This panel is the root of a drone's detachable right wing. Datum: the joiner's axis at the root face; distances run outboard, and ahead (+) or behind (-).

- Aerofoil: chord 323 mm and 35 mm thick at the root, leading edge at +112; chord 241 mm and 25 mm thick at the outer end, 355 mm out, leading edge at +62.
- Joiner: 20 mm tube, rising 2.4° outboard from the upright root face and reaching 237 mm into the panel.
- Outer spar: 12 mm tube, from 149 mm out at -34 to the outer end at -43, and on through the next panel into the wing tip.
- Root pins: 6 mm at -21, 27 mm deep; 4 mm at -150, 16 mm deep.
- A 4 mm dowel at -98 enters the outer end by 15 mm.
- Servo socket: 13.8 mm round, 12 mm long, at -84 in the root, plugged by hand.
- Load at 3 g: 130 N of lift, 50 N m at the root, 29 N m where the tubes overlap.
- 20 a year, -10 to 45 °C.

The tubes carry the bending, so the shell has to hold the aerofoil and pass load from one tube to the other. I sinter it in PA12 with a 1 mm skin, which lets ribs, seats and the socket's recess grow in one piece without a mould.

The two tubes overlap for 88 mm. Two solid webs, 78 mm apart and 9 mm wide, surround both of them there. They turn the 29 N m into a couple of about 370 N. Elsewhere the ribs are 1.5 mm and open in the middle, for the servo lead and to let the powder out. The root wall is 2 mm.

Five blades, 0.8 mm thick and up to 8 mm deep, hang under the upper skin to keep it from buckling. Tube and pin seats have 0.15 mm a side for epoxy. Nylon moves 3 mm a metre against carbon between -10 and 20 °C, so each tube is bonded at one station only: the joiner at the root, and the outer spar where the next panel meets the wing tip. In the other seats the epoxy is cast round the waxed tube, which slides. The socket sits at the bottom of a recess of 26 × 17 mm, 5 mm deep, so that fingers reach the plug.

CAD program (CadQuery, mm):

```python
"""Right inner wing, in the aircraft's coordinates: x runs outboard, y ahead and z up.

The brief's datum, the joiner's axis at the root face, lies at x = 447, y = 40, z = 317.7.
"""

import math
import cadquery as cq

BOOM_X = 430
BOOM_Z = 317
BOOM_D = 24
DIHEDRAL = 2.4
TRAILING = 1  # thickness of trailing edges
WING = [
    (30, 308, -239, -3, -11, 39, 2, 16),
    (55, 268, -234, -2, -8, 38, 2, 7),
    (80, 241, -226, -2, -6, 37, 2, 2),
    (110, 219, -219, -2, -6, 36, 2, TRAILING),
    (168, 194, -210, -1, -5, 36, 3, TRAILING),
    (300, 170, -193, -1, -5, 35, 3.5, TRAILING),
    (447, 152, -171, -1, -5, 35, 3.5, TRAILING),
    (600, 131, -155, 0, -3.5, 31, 3.5, TRAILING),
    (802, 102, -139, 0.5, -2, 25, 3, TRAILING),
    (1032, 70, -131, 1, -1, 21, 2.5, TRAILING),
    (1262, 38, -123, 1, 0, 17, 2, TRAILING),
]
ROOT_X = 447
PANEL_X = 802
TIP_X = 1180
SKIN = 1
RIB, RIB_DEPTH, FRAME = 1.5, 4, 2
NOSE_WALL = 2.5  # a leading edge is so many skins thick
SEAT = 0.15
INNER_RIBS = (522, 600, 678)
STRINGER_T = 0.8
INNER_STRINGERS = (8, (60, 20, -20, -60, -100))
SPAR_Y = 40
JOINER_D = 20
JOINER_X = (267, 684)  # its two ends
OUTER_SPAR_D, OUTER_SPAR_ENDS = 12, ((596, 6), (1230, -22))  # x and y of each end
DOWEL_D, DOWEL_L = 4, 30
DOWELS = ((PANEL_X, -58), (TIP_X, -68))  # x, y
LOCK_Y, LOCK_D, LOCK_L = 19, 6, 54
LOCK_TIP = 10  # from the pin's tip to the middle of its groove
INCIDENCE_Y, PIN_D, PIN_L = -110, 4, 24  # this pin and the lock pin cure in their seats with the wing plugged on
WING_PLUG_Y = -44
TAIL_LAND = (10, 10)
FIELD_PLUG_L, FIELD_SOCKET_D = 12, 13.8  # a wing is plugged in by hand before it slides home
FIELD_RECESS = (26, 17, 6, 5)  # room for fingers in the wing's root: width, height, corner, depth


def blend(rows, runs, s):
    """The row at s, on curves that pass through the given rows and never overshoot them."""
    rates = [[(v - u) / (t - r) for u, v in zip(a, b)] for a, b, r, t in zip(rows, rows[1:], runs, runs[1:])]
    slopes = [rates[0], *([2 * p * q / (p + q) if p * q > 0 else 0 for p, q in zip(a, b)] for a, b in zip(rates, rates[1:])), rates[-1]]
    k = min(max(sum(r <= s for r in runs) - 1, 0), len(rows) - 2)
    h = runs[k + 1] - runs[k]
    t = (s - runs[k]) / h
    return [(1 + 2 * t) * (1 - t) ** 2 * a + t * (1 - t) ** 2 * h * p + t * t * (3 - 2 * t) * b + t * t * (t - 1) * h * q
            for a, b, p, q in zip(rows[k], rows[k + 1], slopes[k], slopes[k + 1])]


def spread(first, last, count):
    return [first + (last - first) * k / (count - 1) for k in range(count)]


def station(rows, at):
    return blend(rows, [r[0] for r in rows], at)


def half_thickness(u, thick, edge):
    """NACA four-digit thickness form at the share u of the chord, with a blunt trailing edge."""
    return 5 * thick * (0.2969 * math.sqrt(u) - 0.126 * u - 0.3516 * u ** 2 + 0.2843 * u ** 3 - 0.1036 * u ** 4) + edge / 2 * u ** 3


def on_foil(rib, u, side=0, wall=0):
    """A point of a section: on its mean line, or on its upper (1) or lower (-1) face, less a wall."""
    x, z, le, te, roll, thick, camber, rise, drop, edge = rib
    high = rise + (drop - rise) * u + camber * 6.75 * u * (1 - u) ** 2
    if side:
        slope = (half_thickness(u + 0.002, thick, edge) - half_thickness(u, thick, edge)) / (0.002 * (le - te))
        high += side * (half_thickness(u, thick, edge) - wall * math.hypot(1, slope))
    return cq.Vector(x - high * math.sin(math.radians(roll)), le + (te - le) * u, z + high * math.cos(math.radians(roll)))


def foil(rib, wall=0):
    """An aerofoil's outline; with a wall, the room inside it."""
    shares = [(k / 8) ** 2 for k in range(9)]
    if not wall:
        points = [on_foil(rib, u, 1) for u in shares[::-1]] + [on_foil(rib, u, -1) for u in shares[1:]]
        return cq.Wire.assembleEdges([cq.Edge.makeSpline(points, parameters=list(range(17))), cq.Edge.makeLine(points[-1], points[0])])
    ends = []
    for solid, hollow in ((0, 0.3), (0.97, 0.3)):
        for _ in range(20):
            u = (solid + hollow) / 2
            solid, hollow = (solid, u) if half_thickness(u, rib[5], min(rib[9], TRAILING)) > wall + (1.2 if u < 0.3 else 0.6) else (u, hollow)
        ends.append(u)
    shares = [root ** 2 for root in spread(math.sqrt(max(ends[0], NOSE_WALL * wall / (rib[2] - rib[3]))), math.sqrt(ends[1]), 9)]
    upper, lower = ([on_foil(rib, u, side, wall) for u in shares] for side in (1, -1))
    return cq.Wire.assembleEdges([
        cq.Edge.makeSpline(upper, parameters=list(range(9))), cq.Edge.makeLine(upper[-1], lower[-1]),
        cq.Edge.makeSpline(lower[::-1], parameters=list(range(9))), cq.Edge.makeLine(lower[0], upper[0])])


def aerofoil(ribs, wall=0):
    return cq.Solid.makeLoft([foil(rib, wall) for rib in ribs])


def spar_z(x):
    return BOOM_Z + (abs(x) - BOOM_X) * math.tan(math.radians(DIHEDRAL))


def wing_rib(x):
    _, le, te, rise, drop, thick, camber, edge = station(WING, x)
    return x, spar_z(x), le, te, 0, thick, camber, rise, drop, edge


def wing_point(x, y, side=0):
    rib = wing_rib(x)
    return on_foil(rib, (rib[2] - y) / (rib[2] - rib[3]), side)


def wing_body(x0, x1, wall=0, count=6):
    return aerofoil([wing_rib(x) for x in spread(x0, x1, count)], wall)


def facing(origin, way, x_dir=None):
    return cq.Plane(origin, x_dir, way)


def on_spar(x):
    return cq.Vector(x, SPAR_Y, spar_z(x))


FORE = cq.Vector(0, 1, 0)
OUTBOARD = (on_spar(1) - on_spar(0)).normalized()
CROSSING = facing(cq.Vector(BOOM_X, 0, BOOM_Z), OUTBOARD.cross(FORE), OUTBOARD)  # the plane of spar and boom, from the boom's axis at y = 0
OUTER_SPAR = [wing_point(x, y) for x, y in OUTER_SPAR_ENDS]
ALONG_WING = (OUTER_SPAR[1] - OUTER_SPAR[0]).normalized()
DOWEL_AT = [facing(wing_point(x, y) - ALONG_WING * (DOWEL_L / 2), ALONG_WING) for x, y in DOWELS]
INCIDENCE_AT = facing(CROSSING.toWorldCoords((BOOM_D / 2 - 3, INCIDENCE_Y, 0)), OUTBOARD)
LOCK_AT = facing(CROSSING.toWorldCoords((-LOCK_TIP, LOCK_Y, 0)), OUTBOARD)
ROOT_AT = facing(CROSSING.toWorldCoords((ROOT_X - BOOM_X, WING_PLUG_Y, 0)), OUTBOARD * -1, FORE)
WING_SOCKET_AT = facing(ROOT_AT.origin + OUTBOARD * FIELD_RECESS[3], OUTBOARD * -1, FORE)


def block(x0, x1, y0, y1, z0, z1):
    return cq.Workplane(origin=(x0, y0, z0)).box(x1 - x0, y1 - y0, z1 - z0, centered=False).val()


def peg(d, at, z0, z1):
    return cq.Workplane(at).workplane(offset=z0).circle(d / 2).extrude(z1 - z0).val()


def slab(at, size, z0, z1, grow=0):
    """A rounded plate of size (width, length, corner), grown all round."""
    outline = cq.Sketch().rect(size[0] + 2 * grow, size[1] + 2 * grow).vertices().fillet(size[2] + grow)
    return cq.Workplane(at).workplane(offset=z0).placeSketch(outline).extrude(z1 - z0).val()


def seat(d, a, b):
    """The seat of a tube from a to b, with room for epoxy."""
    return peg(d + 2 * SEAT, facing(a, b - a), -0.5, (b - a).Length + 0.5)


def wing_plate(x0):
    """A rib's plate, open in the middle for leads and powder."""
    rib = wing_rib(x0)
    rim = cq.Wire.makePolygon([cq.Vector(x0, rib[2] + 20, rib[1] - 40), cq.Vector(x0, rib[3] - 20, rib[1] - 40),
                               cq.Vector(x0, rib[3] - 20, rib[1] + 40), cq.Vector(x0, rib[2] + 20, rib[1] + 40)], close=True)
    return cq.Solid.extrudeLinear(rim, [foil(rib, RIB_DEPTH)], cq.Vector(RIB, 0, 0))


def post(x0, x1, y, d):
    """The upright between the skins that holds a tube."""
    return block(x0, x1, y - d / 2 - 2, y + d / 2 + 2, 200, 600)


def stringers(x0, x1, depth, places):
    """Blades that hang from the upper skin, no deeper than the section's middle."""
    blades = []
    for y in places:
        edge = [(x, max(wing_point(x, y, 1).z - SKIN - depth, wing_point(x, y).z)) for x in spread(x0, x1, 4)]
        top = [(x1, edge[-1][1] + 30), (x0, edge[0][1] + 30)]
        blades.append(cq.Workplane("XZ", origin=(0, y - STRINGER_T / 2, 0)).polyline(edge + top).close().extrude(-STRINGER_T).val())
    return blades


def outer_spar_y(x):
    return (OUTER_SPAR[0] + ALONG_WING * (x - OUTER_SPAR[0].x)).y


def outer_posts(x0, x1):
    return post(x0, x1, outer_spar_y((x0 + x1) / 2), OUTER_SPAR_D)


def shear_web(x):
    """One solid post round both tubes, where the outer spar hands its bending to the joiner."""
    return block(x - 4, x + 5, outer_spar_y(x) - OUTER_SPAR_D / 2 - 3, SPAR_Y + JOINER_D / 2 + 3, 200, 600)


def dowel_post(k):
    x, y = DOWELS[k]
    return post(x - DOWEL_L / 2 - 2, x + DOWEL_L / 2 + 2, y, DOWEL_D + 2)


def outer_seats():
    return [seat(OUTER_SPAR_D, *OUTER_SPAR), *(peg(DOWEL_D + 2 * SEAT, at, -0.5, DOWEL_L + 0.5) for at in DOWEL_AT)]


def group(shapes):
    return cq.Workplane().newObject(shapes)


room = (
    cq.Workplane(obj=wing_body(ROOT_X + FRAME, PANEL_X + 1, SKIN))
    .cut(group([wing_plate(x) for x in (*INNER_RIBS, PANEL_X - RIB)]))
    .cut(group([post(ROOT_X, ROOT_X + 14, SPAR_Y, JOINER_D), post(ROOT_X, ROOT_X + 30, LOCK_Y, LOCK_D),
                post(ROOT_X, ROOT_X + 19, INCIDENCE_Y, PIN_D), dowel_post(0),
                post(INNER_RIBS[0] - 4, INNER_RIBS[0] + 5, SPAR_Y, JOINER_D), *map(shear_web, INNER_RIBS[1:]),
                outer_posts(PANEL_X - 7, PANEL_X + 2)]))
    .cut(group([slab(ROOT_AT, FIELD_RECESS, -FIELD_RECESS[3] - RIB, 1, RIB),
                peg(FIELD_SOCKET_D + 4, WING_SOCKET_AT, -FIELD_PLUG_L - RIB, 0),
                *stringers(ROOT_X + 1, PANEL_X - RIB / 2, *INNER_STRINGERS)]))
)

result = (
    cq.Workplane(obj=wing_body(ROOT_X, PANEL_X))
    .cut(room)
    .cut(group([seat(JOINER_D, *map(on_spar, JOINER_X)), peg(LOCK_D + 2 * SEAT, LOCK_AT, 0, LOCK_L + SEAT),
                peg(PIN_D + 2 * SEAT, INCIDENCE_AT, 0, PIN_L + SEAT), *outer_seats()]))
    .cut(group([slab(ROOT_AT, FIELD_RECESS, -FIELD_RECESS[3], 2),
                peg(FIELD_SOCKET_D + 2 * SEAT, WING_SOCKET_AT, -FIELD_PLUG_L, 1),
                peg(TAIL_LAND[0], WING_SOCKET_AT, -FIELD_PLUG_L - 3, 0)]))
)
```
